- 1,200 a year, for the driven wheels of a small racing robot on a smooth indoor track.
- Job: give as much grip as possible, and stay on the hub.
- Hub: aluminium rim, 39 mm diameter, 9.5 mm wide. Datum is its inner face. A square groove, 2 mm wide and 0.5 mm deep, starts 2 mm from there.
- The axle runs 21.5 mm above the track.
- The hub's outer face is at the contest's width limit, so nothing may project past it.
- About 0.8 N rests on each wheel, 21 N when a hand presses down. Drive torque reaches 0.02 N m before the wheel slips, at up to 4,000 rpm.

Grip calls for a soft rubber, and I choose silicone. A loose ring could creep or grow at speed, so the tyre is moulded straight onto the primed hub. It fills the rim's groove, which holds it sideways even if the bond starts to lift.

The axle height fixes the outside diameter at 43 mm, which makes the rubber 2 mm thick. The tread is 8.5 mm wide and centred on the 9.5 mm rim. That leaves 0.5 mm of metal at each edge and keeps the rubber inside the width limit, also when it bulges a little under load. The tread is plain, since a dry, smooth track needs no grooves, and its edges are rounded to 0.5 mm.

The part in FreeCAD (millimetres):

```python
"""Tyre."""

import FreeCAD as App
import Part
from FreeCAD import Vector

TYRE_D, TYRE_W, TYRE_EDGE = 43, 8.5, 0.5
HUB_D = 39
HUB_W = 9.5
KEY_Z, KEY_W, KEY_DEPTH = 2, 2, 0.5  # groove that keys the tyre to the rim
TYRE_Z = (HUB_W - TYRE_W) / 2

rim, tread = HUB_D / 2, TYRE_D / 2

tyre = Part.makeCylinder(tread, TYRE_W, Vector(0, 0, TYRE_Z))
tyre = tyre.makeFillet(TYRE_EDGE, [e for e in tyre.Edges if isinstance(e.Curve, Part.Circle)])

# the rim with its key groove, taken out of the tyre
groove = Part.makeCylinder(tread, KEY_W, Vector(0, 0, KEY_Z)).cut(
    Part.makeCylinder(rim - KEY_DEPTH, HUB_W))
hub = Part.makeCylinder(rim, HUB_W).cut(groove)
tyre = tyre.cut(hub)

result = tyre
Part.show(result)
```
